- Holds a horizontal product pipe at its height above a skid's frame.
- Foot: the flat top of a 60 mm square tube, 500 mm above the floor. Two of the ten stand on a corner, across a dressed mitre weld.
- Head: the round boss of a bought pipe holder, 25 mm across. Its flat underside lies 57 mm below the pipe's axis, and that axis runs 755 mm above the floor.
- Post, boss and pipe axis stand in one vertical line.
- Load: 885 kg of lines, valves and liquid on 24 supports, so 362 N each if they share it evenly.
- Food plant: splashes of product and cleaning liquid. Dirt must find no ledge or hollow.
- Quantity: 400 a year.

- **Length:** 755 - 57 - 500 = 198 mm, cut square at both ends. With frame and holder given, this dimension sets the pipe's height.
- **Diameter:** 25 mm, the same as the holder's boss, so the joint has no ledge. On the 60 mm tube it leaves more than 13 mm of the flat on each side for the weld bead.
- **Solid bar:** the load is no reason for it, as 362 N on 491 mm² is only 0.7 MPa. A tube would carry that too, but a pinhole in either weld would let wash water into a space that nobody can clean.
- **Material and process:** bright bar in 304, sawn, polished and passivated. It is already round and smooth, so nothing needs turning. There are no holes or threads, because both ends are welded.

CAD program (CadQuery, mm):

```python
"""Long post; z = 0 is its foot, on the frame's top, 500 mm above the floor."""

import cadquery as cq

FRAME_TOP = 500
POST_D = 25
BAND_BOSS = 5
LINE_D = 104
LINE_Z = 755

line_z = LINE_Z
d = LINE_D
foot = FRAME_TOP

post = cq.Workplane("XY").circle(POST_D / 2).extrude(line_z - d / 2 - BAND_BOSS - foot)

result = post
```
